Rear left arm of a folding toy quadcopter, 200,000 a year. Datum: rotor axis = z, hinge toward −x, lower edge z = 0.

- Hinge: 6.4 mm post at (−67, −4.9). A 7 x 9 mm washer pushes up with 14 N at z = 6.9, and with 5 N if all sizes fall 0.2 mm short; a 9.2 mm disc holds down at 12.94. Its two sprung ridges, 0.3 high, at ±90° to the open beam, click when open and after folding 105° clockwise.
- Body slot: z 5.7 to 14.4; its stops will follow your outline.
- Motor: 7 x 20 mm can along x at z = 6, front face x = −9.7. It needs cooling air. Two 0.7 mm leads leave beside the post.
- Rotor: bush body 3 mm, z 9.86 to 12.36, flange below; 15.3 mm gear under it. The hub's 4 mm neck reaches down to 12.7. Blades sweep above 16.
- A lid closes the underside, with 1.4 mm screws at (−35, 0) and (9.3, 0).

Lift 0.4 N; torque 5.2 mN m.

Motor, gear and leads all go in before the lid, so the arm is a channel open below. That also lets an ABS moulding draw straight along z, with 1 mm walls. A beam 9.6 mm wide leaves 7.6 mm inside for the 7 mm can. Two U-shaped cradles stand 0.1 mm tighter than the can and grip it, and eight 2.7 mm holes above let air in.

The lift's moment at the hinge is 0.4 N x 67 mm = 27 mN m. With the journal's lower face at z = 6.94, the washer would resist 14 N x 4 mm = 56 at nominal sizes. With all sizes 0.2 mm short it would resist only 5 N x 4 mm = 20, which is 7 too little, and full lift could tip the journal off the disc. So the lower face is 0.1 mm further down, at z = 6.84: the least squeeze grows from 0.16 to 0.26 mm and gives about 8 N, or 32 mN m, and the journal stays against the disc. At nominal sizes the washer pushes with about 18 N, or 72 mN m, and the arm folds a little more stiffly. The journal's bore is 6.6 mm. Notches 0.25 mm deep, shallower than the ridges, keep the bows pressed when home.

The neck runs from z = 5.9 to 14.2, inside the slot. The leads leave through an arch open to the lower edge, which needs no slide. Three flats in the bush's bore are crushed as it goes in, and a 4.4 mm well clears the hub's neck.

CAD program (FreeCAD, mm):

```python
"""Rear arm A."""

import math
import FreeCAD as App
import Part
from FreeCAD import Vector

ON = "on a curve"
SIDES = (1, -1)
WALL = 1.0
DRAFT = 1.0
RIB_DRAFT = 0.6
GAP = 0.1
RUB = 0.04  # between faces that are pressed together and slide
LEAD_IN = 0.3
SCREW_SHORT = 4
PILOT_R = 0.55
HEAD_R = 1.55
BOSS_R = 1.6
FOLD = {"front": 119, "rear": 105}
KNUCKLE = {"front": (-69.3, -10), "rear": (-67, -4.9)}
NECK_RADII = {"front": (18, 19), "rear": (14, 16)}
ARM_HALF, KNUCKLE_R, JOURNAL_R, KNUCKLE_TOP = 4.8, 4.6, 3.3, 12.9
NECK_Z, NECK_TOP = 5.9, 14.2
RAMP = {"front": (-51.4, -47.4), "rear": (-54.2, -50.4)}  # where the neck deepens into the beam; the front one stands 3 further out to clear the folded rear hub
KEEL, KEEL_FROM = {"front": 2.2, "rear": 0}, -11  # the front beam's underside rises from the pod to the ramp, so that the folded rear blades lie free under it
CREASE_OUTER, CREASE_INNER, PEAK, BEAM_END = Vector(-54.8, ARM_HALF, NECK_TOP), Vector(-49.8, -ARM_HALF, NECK_TOP), Vector(-46.6, -ARM_HALF, 15.3), Vector(-9, 0, 11.9)
POD_R, POD_TOP, CAP_R, CAP_TOP, DISH_R, DISH_Z, SPIGOT_R, SPIGOT_TOP = 9.25, 12.8, 8.2, 14.2, 6.8, 13.6, 3.3, 14.5
WELL_R = 2.2
CAP_SLOT_R, CAP_SLOT_W, CAP_SLOT_ARC = 5.8, 1.1, 56
BULGE_X, BULGE_R, BULGE_TOP, GUARD_SEAT = 4.4, 7.5, 7.4, (10.9, 2.5, 3.4)
VENT_FIRST, VENT_STEP, VENT_ROW, VENT_R = 12.2, 4.05, 2.05, 1.35
CLIP_AT, CLIP_R, CLIP_TOP = (-8.9, 5.4), 1.5, 4.4
BEAD_AT, BEAD_R, BEAD_TOP = (-8.5, 5.1), 1.25, 10.6
GATE_MARK, GATE_MARK_R = (-54.2, 0), 0.8
LEAD_SLOT_AT, LEAD_SLOT_W, LEAD_SLOT_TOP = 3.9, 1.9, 9
COVER_T, COVER_SCREWS, COVER_REST = 1.2, [(-35, 0), (9.3, 0)], (6.7, 4.2)
WASHER_T = 1.5
WASHER_SQUEEZE = 0.46  # if all sizes fall 0.2 short, the 0.26 left still holds the journal against the disc at full lift
NOTCH_H = 0.25
MOTOR_D = 7
MOTOR_L = 20
MOTOR_NOSE_D = 2.5
MOTOR_Z, MOTOR_FACE, CRADLES, CRADLE_T = 6, -9.7, (-10.2, -27.6), 1.2
CROWN_HUB_Z = (4.6, 9.3)
END_PLAY = 0.1  # the gear's free travel; lift raises it to the bush's flange
BUSH_D = 3
BUSH_L = 2.5
BUSH_FLANGE_H = 0.5
CRUSH, BUSH_CRUSH = 0.1, 0.06  # interference across flats and ribs, which give way into the room beside them
WASHER_Z = NECK_Z - GAP
JOURNAL_Z = WASHER_Z + WASHER_T - WASHER_SQUEEZE
COVER_SEAT = COVER_T + WALL
UPPER_BUSH_Z = CROWN_HUB_Z[1] + END_PLAY - RUB
WELL_Z = UPPER_BUSH_Z + BUSH_FLANGE_H + BUSH_L


def tan(degrees):
    return math.tan(math.radians(degrees))


def polar(r, degrees, centre=(0, 0)):
    return centre[0] + r * math.cos(math.radians(degrees)), centre[1] + r * math.sin(math.radians(degrees))


def outline(points, plane):
    """A closed wire through corners and curve points, starting at a corner."""
    edges, run = [], []
    for p in points + points[:1]:
        run.append(plane.multVec(Vector(p[0], p[1], 0)))
        if ON not in p and len(run) > 1:
            edges.append(Part.makeLine(*run) if len(run) == 2 else Part.Arc(*run).toShape())
            run = run[-1:]
    return Part.Wire(edges)


def level(z):
    return App.Placement(Vector(0, 0, z), App.Rotation())


def upright(centre, angle):
    """A standing plane through a point of the plan, facing that way."""
    return App.Placement(Vector(*centre, 0), App.Rotation(angle + 90, 0, 90))


def prism(points, plane, length):
    """An outline extruded along the plane's normal."""
    return Part.Face(outline(points, plane)).extrude(plane.Rotation.multVec(Vector(0, 0, length)))


def rib(x0, x1, y0, y1, z0, z1, draft=RIB_DRAFT):
    """A block drawn at z0 that runs to z1, narrowing by the draft."""
    (x0, x1), (y0, y1) = sorted((x0, x1)), sorted((y0, y1))
    ends = []
    for z, by in ((z0, 0), (z1, abs(z1 - z0) * tan(draft))):
        ends.append(outline([(x0 + by, y0 + by), (x1 - by, y0 + by), (x1 - by, y1 - by), (x0 + by, y1 - by)], level(z)))
    return Part.makeLoft(ends, True, True)


def post(at, r, z0, z1, draft=RIB_DRAFT):
    """A round post or hole of radius r at z0, narrowing toward z1."""
    height, base = abs(z1 - z0), Vector(*at, min(z0, z1))
    if not draft:
        return Part.makeCylinder(r, height, base)
    ends = (r, r - height * tan(draft))[::1 if z1 > z0 else -1]
    return Part.makeCone(*ends, height, base)


def hole(at, r, z0, z1, draft=0.0):
    return post(at, r, z0, z1, draft)


def lead_in(at, r, z, way, size):
    """A chamfer at the mouth, at height z, of a hole that runs up (1) or down (-1) from there."""
    return hole(at, r + size, z, z + way * (size + GAP), 45)


def across(points, x0, x1):
    """A (y, z) profile extruded along x."""
    return prism(points, upright((x0, 0), 0), x1 - x0)


ROTOR = (0, 0)


def neck_arcs(end):
    """The neck's hollow edge and its bulging edge, tangent to knuckle and beam: centre, radius and the angle at the knuckle."""
    (x, y), arcs = KNUCKLE[end], []
    for way, radius in zip((-1, 1), NECK_RADII[end]):
        rise = way * ARM_HALF - radius - y
        run = math.sqrt((radius - way * KNUCKLE_R) ** 2 - rise ** 2)
        arcs.append(((x + run, y + rise), radius, math.degrees(math.atan2(-rise, -run))))
    return arcs


def neck_edges(end, by=0.0):
    return [[polar(radius - way * by, a, centre) for a in (start, (start + 90) / 2, 90)] for way, (centre, radius, start) in zip((-1, 1), neck_arcs(end))]


def lead_slot(end, depth=WALL / 2, along=LEAD_SLOT_AT):
    """Where the leads cross the neck's hollow edge, so deep under its face, and the direction into the neck."""
    centre, radius, start = neck_arcs(end)[0]
    angle = start - math.degrees(along / radius)
    return polar(radius + depth, angle, centre), angle


def arm_plan(end, by, z):
    inner, outer = neck_edges(end, by)
    points = [inner[0], (*inner[1], ON), inner[2], (0, inner[2][1]), (0, outer[2][1]), outer[2], (*outer[1], ON), outer[0], (*polar(KNUCKLE_R - by, 240, KNUCKLE[end]), ON)]
    return outline(points, level(z))


def over_plane(a, b, c, by):
    """All that lies above the plane through three points, lowered by `by`."""
    normal = (b - a).cross(c - a).normalize()
    if normal.z < 0:
        normal = normal * -1
    place = App.Placement(a - normal * by, App.Rotation(Vector(0, 0, 1), normal))
    return Part.makeBox(400, 400, 100, Vector(-200, -200, 0)).transformed(place.toMatrix())


def arm_skin(end, by=0.0):
    """Beam, neck and pod as one body, its faces moved in by `by`; it reaches below the arm's lower edge."""
    low, high, fall = -1, 17, tan(DRAFT)
    step = rib(-80, -30, -20, 10, NECK_TOP - by, high + 1, 0)
    step = step.common(over_plane(CREASE_OUTER, CREASE_INNER, PEAK, by))
    skin = Part.makeLoft([arm_plan(end, by + z * fall, z) for z in (low, high)], True, True)
    skin = skin.cut(over_plane(CREASE_OUTER + Vector(0, 0, GAP), PEAK, BEAM_END, by))
    skin = skin.cut(step)
    skin = skin.cut(hole(KNUCKLE[end], KNUCKLE_R + 2 * GAP + by, high, KNUCKLE_TOP - by))
    skin = skin.fuse(post(ROTOR, POD_R - by + fall, low, POD_TOP - by, DRAFT))
    skin = skin.fuse(post(ROTOR, CAP_R - by, POD_TOP - by, (DISH_Z if by else CAP_TOP) - by, 4))
    skin = skin.fuse(post((BULGE_X, 0), BULGE_R - by + fall, low, BULGE_TOP - by, DRAFT))
    back, half, floor = GUARD_SEAT
    return skin.cut(rib(back - by, back + 3, -half - by, half + by, BULGE_TOP + GAP, floor - by, DRAFT))


def ramp_foot(end):
    top, foot = RAMP[end]
    return foot + (top - foot) * KEEL[end] / NECK_Z


def under_arm(end):
    """All that lies below the arm's lower edge."""
    top, foot = RAMP[end][0], ramp_foot(end)
    points = [(-110, -70), (50, -70), (50, 0), (KEEL_FROM, 0), (foot, KEEL[end]), (top, NECK_Z), (-110, NECK_Z), (-110, -70)]
    return Part.Face(Part.makePolygon([Vector(x, -50, z) for x, z in points])).extrude(Vector(0, 100, 0))


def cover_screws(end):
    """Each screw's place, and how far the rising underside lifts its seat."""
    return [((x, y), round(KEEL[end] * max(0, (KEEL_FROM - x + HEAD_R) / (KEEL_FROM - ramp_foot(end))), 1)) for x, y in COVER_SCREWS]


def clips(grow, z0, z1):
    """The notches for the cover's two clips at the root of the pod."""
    # they locate the cover and have no barbs, since its screws hold it
    (x, y), both = CLIP_AT, []
    for s in SIDES:
        ends = []
        for z, by in ((z0, 0), (z1, (z1 - z0) * tan(RIB_DRAFT))):
            r, foot = CLIP_R + grow - by, s * (y - 1.75 - grow + by)
            shape = [(x - s * r, foot), (x + s * r, foot), (x + s * r, s * y), (x, s * (y + r), ON), (x - s * r, s * y)]
            ends.append(outline(shape, level(z)))
        both.append(Part.makeLoft(ends, True, True))
    return both


def arm_notches(end):
    (at, angle), r = lead_slot(end), LEAD_SLOT_W / 2
    arch = [(-r - GAP, NECK_Z - 1), (r + GAP, NECK_Z - 1), (r, LEAD_SLOT_TOP - r), (0, LEAD_SLOT_TOP - GAP, ON), (-r, LEAD_SLOT_TOP - r)]
    return clips(GAP, -1, CLIP_TOP + GAP) + [prism(arch, upright(polar(-1.3, angle, at), angle), 2 * 1.3)]


def cradle(x, r, z0, z1, half, pinch=0.0):
    """A rib across the arm with a U-shaped seat for the motor; its flanks stand `pinch` closer than the can is wide."""
    r, z = r - pinch / 2, MOTOR_Z + pinch / 2
    seat = rib(x - CRADLE_T / 2, x + CRADLE_T / 2, -half, half, z0, z1)
    return seat.cut(across([(-r, z - r), (r, z - r), (r, z), (0, z + r, ON), (-r, z)], x - CRADLE_T, x + CRADLE_T))


def bush_seat(z0, z1):
    """A bore with three flats, which the bush crushes as it goes in; the gear keeps its flange on the seat."""
    r, flat = (BUSH_D + RUB) / 2, (BUSH_D - BUSH_CRUSH) / 2
    half, seat = math.degrees(math.acos(flat / r)), []
    for turn in (60, 180, 300):
        seat += [polar(r, turn - half), polar(r, turn + half), (*polar(r, turn + 60), ON)]
    return [prism(seat, level(z0), z1 - z0), lead_in(ROTOR, BUSH_D / 2, z0, math.copysign(1, z1 - z0), LEAD_IN - GAP)]


def cap_slot(turn):
    """A curved slot with round ends, through the pod's cap."""
    r, w, half = CAP_SLOT_R, CAP_SLOT_W / 2, CAP_SLOT_ARC / 2
    first, last = turn - half, turn + half
    points = [
        polar(r + w, first), (*polar(r + w, turn), ON), polar(r + w, last),
        (*polar(w, last + 90, polar(r, last)), ON),
        polar(r - w, last), (*polar(r - w, turn), ON), polar(r - w, first),
        (*polar(w, first - 90, polar(r, first)), ON),
    ]
    return prism(points, level(POD_TOP - WALL), 3)


def detent(centre, angle, z, depth):
    """A V notch, pointing down from z, along the radius at that angle."""
    half = depth + GAP
    r0, r1 = JOURNAL_R - 0.3, KNUCKLE_R + GAP
    return prism([(-half, z + GAP), (0, z - depth), (half, z + GAP)], upright(polar(r0, angle, centre), angle), r1 - r0)


def journal_bore(end):
    return [
        post(KNUCKLE[end], JOURNAL_R, WASHER_Z, KNUCKLE_TOP),
        post(KNUCKLE[end], KNUCKLE_R + 2 * GAP, WASHER_Z, JOURNAL_Z, 0),
        post(KNUCKLE[end], JOURNAL_R + LEAD_IN - GAP, JOURNAL_Z, JOURNAL_Z + LEAD_IN, 45),
    ]


def arm(end):
    """A channel, open below, from the hollow journal to the gear pod; the motor lies in it under the vents."""
    knuckle, inside = KNUCKLE[end], ARM_HALF - WALL / 2
    fittings = [
        post(knuckle, KNUCKLE_R - 0.3, NECK_Z - 1, NECK_TOP, -RIB_DRAFT),
        post(ROTOR, SPIGOT_R, DISH_Z, UPPER_BUSH_Z + BUSH_FLANGE_H, 0),
        rib(COVER_SCREWS[0][0] - BOSS_R, COVER_SCREWS[0][0] + BOSS_R, -BOSS_R, BOSS_R, NECK_TOP, COVER_SEAT + cover_screws(end)[0][1]),
        rib(COVER_SCREWS[1][0] - 1.45, BULGE_X + BULGE_R, -BOSS_R, BOSS_R, POD_TOP, COVER_SEAT),
    ]
    for s in SIDES:
        fittings.append(rib(COVER_REST[0], BULGE_X + BULGE_R, s * COVER_REST[1], s * (COVER_REST[1] + CRADLE_T), POD_TOP, COVER_T))
    fittings.append(rib(RAMP[end][0] - CRADLE_T, RAMP[end][0], ARM_HALF / 2, ARM_HALF, NECK_TOP, NECK_Z + COVER_T))  # the cover's free end rests on it
    for x in CRADLES:
        fittings.append(cradle(x, MOTOR_D / 2, NECK_TOP, MOTOR_Z - 1.2, inside, CRUSH))
    fittings.append(cradle(MOTOR_FACE + CRADLE_T / 2, MOTOR_NOSE_D / 2 + GAP, NECK_TOP, MOTOR_Z + 1.6, inside))
    fittings.append(cradle(MOTOR_FACE - MOTOR_L - CRADLE_T / 2, 2.4, NECK_TOP, MOTOR_Z + 1, inside))

    room = arm_skin(end, WALL)
    for fitting in fittings:
        room = room.cut(fitting)

    body = arm_skin(end).cut(room).cut(under_arm(end))
    for s in SIDES:
        bead = Part.Face(Part.Wire(Part.makeCircle(BEAD_R, Vector(BEAD_AT[0], s * BEAD_AT[1], CLIP_TOP))))
        body = body.fuse(bead.extrude(Vector(tan(DRAFT) / 4, -s * tan(DRAFT), 1) * (BEAD_TOP - CLIP_TOP)))  # the beads lean into the corners for draft
    for notch in arm_notches(end):
        body = body.cut(notch)
    body = body.cut(hole(ROTOR, DISH_R + 0.2, CAP_TOP + 0.4, DISH_Z, 12))
    body = body.fuse(post(ROTOR, SPIGOT_R, DISH_Z, SPIGOT_TOP, 10))

    cuts = [cap_slot(turn) for turn in (0, 120, 240)]
    cuts += bush_seat(UPPER_BUSH_Z + BUSH_FLANGE_H, WELL_Z)
    cuts.append(hole(ROTOR, WELL_R, WELL_Z, SPIGOT_TOP))
    cuts += [hole((-VENT_FIRST - k * VENT_STEP, s * VENT_ROW), VENT_R, MOTOR_Z + 4, NECK_TOP + 1) for k in range(4) for s in SIDES]
    cuts.append(hole(GATE_MARK, GATE_MARK_R + 0.1, NECK_TOP + 0.2, NECK_TOP - 0.15, 30))
    for at, lift in cover_screws(end):
        cuts.append(hole(at, PILOT_R, lift, lift + COVER_T + SCREW_SHORT + 0.6))
    cuts += journal_bore(end)
    for turn in (0, FOLD[end]):
        for s in SIDES:
            cuts.append(detent(knuckle, turn + s * 90, KNUCKLE_TOP, NOTCH_H))
    for tool in cuts:
        body = body.cut(tool)
    return body.removeSplitter()


result = arm("rear")
Part.show(result)
```
